The legs of our laboratory stand are hollow box sections, open at both ends. Please design the piece that closes an end. Each end is cut at a slant and presents a flat, upright face 56.65 mm wide and 75 mm high, with 3 mm corner radii and walls 3 mm thick. All four ends are alike. Each leg also has two M12 threaded holes in its underside for the castors, open to the inside.

The piece carries no load beyond knocks from shoes and door frames. It must keep out buffer and cleaning liquid, leave no ledge where dirt collects, and have no sharp edge, since people work with their feet beside it. The stand is wiped down with 70% ethanol. The base may grow by no more than 5 mm at each end. With four to a stand we need 400 a year.

A flat plate welded over the end does this; a plug inside the section would leave a groove to clean. I use 316L for the salt buffers, laser-cut from 3.04 mm sheet. That is about the thickness of the leg's wall, so both sides of the seam heat alike, and it adds only 3 mm to the leg.

The outline is 56.55 × 75 mm with 3 mm corners. The 0.1 mm taken off the width keeps the plate from overhanging the leg when it is set in place. The outer edge is bevelled 1.5 mm along all four sides; round the corners the bevel narrows to 0.6 mm. The weld is ground back to that bevel, which leaves a smooth corner without a sharp edge. The plate needs no holes or bends. Weld it on before the castors go in, so that the hot air in the leg escapes through their holes and doesn't blow through the seam.

CAD program (OpenSCAD, mm):

```openscad
// Leg cap.

$fn = 96;

CORNER_R = 3;
CAP_T = 3.04;
CAP_BEVEL = 1.5;
BASE_H = 75;
LEG_W = 55;
LEG_SWEEP = 15.7;
LEG_SPLAY = 6;
LEG_MITRE = LEG_SPLAY + LEG_SWEEP / 2;
WELD_PLAY = 0.1;
w = LEG_W / cos(LEG_MITRE) - WELD_PLAY;
h = BASE_H;
eps = 0.01;

module rounded_rectangle(x, y, r) {
    offset(r = r) square([x - 2 * r, y - 2 * r], center = true);
}

// 45 degree slopes that meet the sides CAP_BEVEL below the top
module bevel_block() {
    flare = 2 * (CAP_T - CAP_BEVEL);
    bottom = [w + flare, h + flare];
    top = [w - 2 * CAP_BEVEL, h - 2 * CAP_BEVEL];
    linear_extrude(CAP_T, scale = [top[0] / bottom[0], top[1] / bottom[1]])
        square(bottom, center = true);
}

intersection() {
    bevel_block();
    translate([0, 0, -eps])
        linear_extrude(CAP_T + 2 * eps)
            rounded_rectangle(w, h, CORNER_R);
}
```
